Four of these carry a countertop waffle iron of about 11 kg, so 12,000 are needed a year. Each sits under a steel panel 2 mm thick with a 9 mm hole for an M8 fixing, and stands on a rubber ring 42 mm across, 3 thick, with a 30 mm bore. The panel's underside has air vents and must be at least 28 mm above the counter. With someone leaning on one end of the iron's handle with 150 N, the foot nearest to it bears about 200 N, as the handle lies ahead of the feet. The feet are in plain view and get wet, greasy and wiped every day.

At 12,000 a year a small die pays, so the foot is die cast in zinc, tumbled and chromed for the wet counter. It is a bell: a 19 mm neck that widens to a 45 mm rim, 32 mm high with its rubber, which clears the 28 asked.

It is hollow from below, with walls of about 2 to 2.5 mm and a thicker rim. Inside and outside both widen towards the rim, so the die opens straight, without slides. The top is 2.5 mm thick with a 9 mm hole, and the neck's bore of about 14.4 mm takes the 13 mm head of an M8 cap screw, reached through the rubber's bore. At 200 N the neck, at least 110 mm² of metal, carries under 2 MPa. A recess 1 mm deep locates the rubber and leaves 2 mm of it standing out.

The model, in CadQuery:

```python
"""Foot. A bell with a seat for its pad; hollow from below"""

import cadquery as cq

CLEAR = {8: 9}  # clearance holes
FOOT_D, FOOT_H, BELL_H, NECK_D, FOOT_TOP = 45, 32, 17.5, 19, 2.5
PAD_D = 42
PAD_T = 3
PAD_SEAT = 1

rim, neck, low = FOOT_D / 2, NECK_D / 2, PAD_T - PAD_SEAT
points = [
    (rim, low), (rim - 0.1, 6), (neck + 2.5, BELL_H), (neck + 0.3, BELL_H + 0.8), (neck, FOOT_H), (CLEAR[8] / 2, FOOT_H),
    (CLEAR[8] / 2, FOOT_H - FOOT_TOP), (neck - 2.3, FOOT_H - FOOT_TOP), (neck - 1.7, BELL_H - 0.5), (neck + 1.3, BELL_H - 1.8),
    (rim - 4.8, 7.5), (rim - 4.5, PAD_T), (PAD_D / 2 + 0.2, PAD_T), (PAD_D / 2 + 0.3, low),
]
section = cq.Sketch().polygon(points + points[:1])
for (x, z), r in (((rim - 0.1, 6), 4), ((neck + 2.5, BELL_H), 3), ((neck + 0.3, BELL_H + 0.8), 1), ((neck - 2.3, FOOT_H - FOOT_TOP), 0.6)):
    section = section.reset().vertices(cq.selectors.NearestToPointSelector((x, z, 0))).fillet(r)
section.reset()

foot = cq.Workplane("XZ").placeSketch(section).revolve(360, (0, 0, 0), (0, 1, 0))

result = foot
```
